This roller presses on the smooth back of a toothed belt, 25 mm wide, which runs at up to 1.2 m/s and loads it with 260 N. It turns on a fixed steel pin of 10 mm with 30 mm free between a bracket and the pin's head, and the belt runs midway. At the nearest setting, a pulley flange comes within 32 mm of the pin's axis; the belt's other pulley is 37 mm across. The hoist is closed in above food totes, so the roller should run without grease. The yearly need is 2,000.

Running dry decides the bearing: two PTFE-lined flanged bushes, 10 x 12 x 9 mm, pressed into a 12 mm bore. They see 260 / (2 x 8 x 10) = 1.6 MPa.

The body is 27.5 mm long, wider than the belt by 1.25 mm a side. With two 1 mm bush flanges it fills 29.5 of the 30 mm, so the bracket and the pin's head keep the bushes in and 0.5 mm of play remains. That holds only if the flanges lie flat. Under each is a fillet of up to 1 mm in radius, on which a sharp-ended bore could hold the flange off by as much as 1 mm, twice the play, and jam the roller. So both ends of the bore have a chamfer of 1.2 mm x 45°, which clears the fillet; the one at the parted end is cut afterwards.

At 50 mm across, the roller bends the belt backwards less sharply than the small pulley bends it forwards, and stays clear of the pulley flange.

Acetal is light and easily turned from rod: faced, reamed and parted in one go, with a 1 mm chamfer round the outside at one end.

CAD program (build123d, mm):

```python
"""Roller."""

from functools import cache
from build123d import *

ROD_BUSH = (10, 12, 9, 18, 1)  # flanged bush: bore, outside, length with flange, flange diameter, its thickness
ROLLER_D = 50
ROLLER_L = 27.5
BORE_CHAMFER = 1.2  # clears the fillet under a bush's flange, up to 1 in radius
UP = (Align.CENTER, Align.CENTER, Align.MIN)


def rounds(spots, d, z0, z1, on=Plane.XY, mode=Mode.ADD):
    with Locations(on.offset(z0)), Locations(*spots):
        Cylinder(d / 2, z1 - z0, align=UP, mode=mode)


def disc(d, z0, z1, on=Plane.XY):
    rounds([(0, 0)], d, z0, z1, on)


def drill(spots, d, z0, z1, on=Plane.XY):
    rounds(spots, d, z0, z1, on, Mode.SUBTRACT)


def bore(d, z0, z1, on=Plane.XY):
    drill([(0, 0)], d, z0, z1, on)


@cache
def make_roller():
    """Runs on two bushes, whose flanges lie captive between bracket and screw head."""
    with BuildPart() as roller:
        disc(ROLLER_D, 0, ROLLER_L)
        chamfer(roller.edges().sort_by(Axis.Z)[-1], 1)
        bore(ROD_BUSH[1], 0, ROLLER_L)
        chamfer(roller.edges().filter_by(GeomType.CIRCLE).group_by(SortBy.RADIUS)[0], BORE_CHAMFER)  # both ends of the bore
    return roller.part


result = make_roller()
```
